Seven cable strands leave a robot's turning frame through one window, and each needs a sealed gland of its own. Your plate shuts the window and carries the glands.

The window is 70 mm wide and 92 mm high, with 10 mm corner radii. Measured from its centre, four M5 threads lie at x ±32 and y ±54 mm. The machined face round it is 87 mm wide. A 1 mm gasket goes between.

Glands: two M25, two M20 and three M12. Their hexagons and lock nuts measure 30, 24 and 15 mm across flats. All threads are 11 mm long and the nuts 5 mm thick; the nuts sit inside the window. The cables tug at the glands whenever the robot swings. Dust must stay out. A mechanic takes the plate off to replace a strand. 1,500 a year.

Seven nuts have to fit inside a 70 × 92 mm window, so the layout comes first. The two M25 glands stand side by side near the middle, 36 mm apart: their nuts leave 6 mm between them and 2 mm to the window's sides. That holds with a flat of each nut facing the side: over the corners they measure 34.6 mm, and two turned corner outward would need 70.6 mm. So both are tightened with a flat to the side before the plate goes on. The three M12 glands form a row at one end, and the two M20 glands a pair at the other.

Thickness follows from the glands: an 11 mm thread less a 5 mm nut leaves 6 mm, so every nut is fully engaged. At 6 mm, steel also stays flat on its gasket when the cables tug. I laser cut the plate from S235 and paint it; all holes come in the same cut, those for the glands 0.4 mm over their threads.

The outline is 86 × 122 mm with 8 mm corners. It overlaps the window by 8 mm at the sides and 15 mm at the ends, where the four 6 mm screw holes lie outside the opening.

The part in CadQuery (millimetres):

```python
"""Entry plate. Shuts the window and carries the glands. On the robot y points down, so the row of M12 glands is at the top."""

import cadquery as cq

ENTRY_SIZE = (86, 122)
ENTRY_T = 6
ENTRY_PITCH = (64, 108)

LARGE_GLAND, SMALL_GLAND = 25, 20
CABLE_GLAND = 12
STRANDS = {
    "resolver 1": (CABLE_GLAND, (-22, -36)),
    "resolver 2": (CABLE_GLAND, (0, -36)),
    "brake 2": (CABLE_GLAND, (22, -36)),
    "elbow 1": (LARGE_GLAND, (18, -9)),
    "elbow 2": (LARGE_GLAND, (-18, -9)),
    "motor 1": (SMALL_GLAND, (-18, 28)),
    "motor 2": (SMALL_GLAND, (18, 28)),
}

result = (
    cq.Workplane("XY")
    .box(*ENTRY_SIZE, ENTRY_T, centered=(True, True, False))
    .edges("|Z")
    .fillet(8)
    .faces(">Z")
    .workplane(origin=(0, 0, ENTRY_T))
    .rect(*ENTRY_PITCH, forConstruction=True)
    .vertices()
    .hole(6)
)

for thread, spot in STRANDS.values():
    result = result.pushPoints([spot]).hole(thread + 0.4)
```
